The rotor of a small coreless motor needs a piece that joins winding, commutator and shaft, and insulates them from each other. Zero is its rear face; forward is positive.

1. Shaft: 2.988 mm in diameter, with a flat 0.5 mm deep from -4.5 to +1.5 mm.
2. Winding: a self-supporting tube, 14.2 mm inside and 17.5 outside, its rear end at +0.9 mm.
3. Nine copper bars from -5.7 to +2.3 mm, with dovetails on their inner sides, 2.3 to 2.65 mm from the axis. They are moulded in with an outer radius of 3.45 mm. From -5.7 to -1.2 mm they are then turned down to 3.2 mm, where the brushes run; the full height left in front of that is the riser, for the wires.
4. Nine wires of 0.22 mm run from winding to bars, each in line with its bar, and are welded there.
5. A fixed magnet starts at +4.2 mm, and a bearing ends at -7.3 mm.
6. Torque is up to 46 mN m at 4,000 rpm, with a hot winding.
7. 4,000 a year.

Holding nine separate bars true, insulated and locked to a shaft is a job for moulding them in. I use PPS with 40% glass, which stands the winding's heat and the welding close by.

The disc is 3.1 mm thick and leaves 1.1 mm to the magnet. Its 14.1 mm seat enters the winding with 0.1 mm for epoxy, and a 15.4 mm step sets the winding's end. At 46 mN m the glue sees under 0.1 MPa. The shaft's flat is moulded in, so the torque doesn't rest on adhesion.

A hub of 5.8 mm runs 6.5 mm to the rear and grips the bars' dovetails. It reaches 0.8 mm past the bars and so closes over the dovetails' ends. Its surface lies 0.3 mm below the brush track, which leaves the slits between the bars open. Nine grooves in the rear face, 0.8 mm wide and 0.4 deep, guide the wires in line with their bars, and so set the winding's angle.

The model, in CadQuery:

```python
"""Rotor disc. Origin: the rear face, from which the hub stands out."""

import math
import cadquery as cq

LEAD_IN = 0.3
EDGE = 0.4
BEARING_SLIDE = 0.012
GLUE = 0.1
MOTOR_BEARING = (3, 7, 3)  # 683, shielded
WINDING_BORE = 14.2
MOTOR_SHAFT_D = MOTOR_BEARING[0] - BEARING_SLIDE
ROTOR_FLAT_L, ROTOR_FLAT_DEPTH, ROTOR_FLAT_FROM = 6, 0.5, 2  # keys the rotor disc
DISC_T, DISC_STOP_D, DISC_STOP_L = 3.1, 15.4, 0.9
BARS = 9
BAR_L = 8
BAR_SUNK = 2.3
BAR_SLIT = 0.4
RISER_D = 6.9
BAR_BACK, DOVETAIL_FOOT, DOVETAIL_NECK, DOVETAIL_W = 2.65, 2.3, 0.45, 0.75
CORE_D, CORE_LIP = 5.8, 0.8  # the hub stays below the track, and closes over the dovetails' ends
TAP_GROOVE_W, TAP_GROOVE_DEPTH = 0.8, 0.4  # each tap lies in line with its bar, which clocks the winding
CORE_L = BAR_L - BAR_SUNK + CORE_LIP


def polar(radius, angle):
    return radius * math.cos(math.radians(angle)), radius * math.sin(math.radians(angle))


def make_motor_shaft():
    """The length of the motor's shaft that lies in the disc, with its flat."""
    flat = (
        cq.Workplane("XY")
        .box(MOTOR_SHAFT_D, MOTOR_SHAFT_D, ROTOR_FLAT_L, centered=(False, True, False))
        .translate((MOTOR_SHAFT_D / 2 - ROTOR_FLAT_DEPTH, 0, ROTOR_FLAT_FROM - CORE_L))
    )
    return (
        cq.Workplane("XY", origin=(0, 0, -CORE_L))
        .circle(MOTOR_SHAFT_D / 2)
        .extrude(CORE_L + DISC_T)
        .cut(flat)
    )


def bar_outline(plane):
    """The drawn section of a commutator bar: a round face at the riser's height, a slit's half on each side and a dovetail below."""
    apex, half = BAR_SLIT / 2 / math.sin(math.pi / BARS), 180 / BARS
    back = (BAR_BACK - apex) * math.tan(math.radians(half))
    x, y = polar(RISER_D / 2, half - math.degrees(math.asin(BAR_SLIT / RISER_D)))
    return (
        plane.moveTo(DOVETAIL_FOOT, -DOVETAIL_W / 2)
        .lineTo(BAR_BACK, -DOVETAIL_NECK / 2)
        .lineTo(BAR_BACK, -back)
        .lineTo(x, -y)
        .threePointArc((RISER_D / 2, 0), (x, y))
        .lineTo(BAR_BACK, back)
        .lineTo(BAR_BACK, DOVETAIL_NECK / 2)
        .lineTo(DOVETAIL_FOOT, DOVETAIL_W / 2)
        .close()
    )


seat_d = WINDING_BORE - GLUE
disc = (
    cq.Workplane("XY")
    .circle(seat_d / 2)
    .extrude(DISC_T)
    .faces(">Z")
    .edges()
    .chamfer(LEAD_IN)
    .union(cq.Workplane("XY").circle(DISC_STOP_D / 2).extrude(DISC_STOP_L))
    .union(cq.Workplane("XY").circle(CORE_D / 2).extrude(-CORE_L))
)

groove = (
    cq.Workplane("XY")
    .box(DISC_STOP_D, TAP_GROOVE_W, TAP_GROOVE_DEPTH, centered=(False, True, False))
    .translate((RISER_D / 2 + EDGE, 0, 0))
)
bar = bar_outline(cq.Workplane("XY", origin=(0, 0, BAR_SUNK - BAR_L))).extrude(BAR_L)
for i in range(BARS):
    angle = i * 360 / BARS
    disc = disc.cut(groove.rotate((0, 0, 0), (0, 0, 1), angle))
    disc = disc.cut(bar.rotate((0, 0, 0), (0, 0, 1), angle))

result = disc.cut(make_motor_shaft())
```
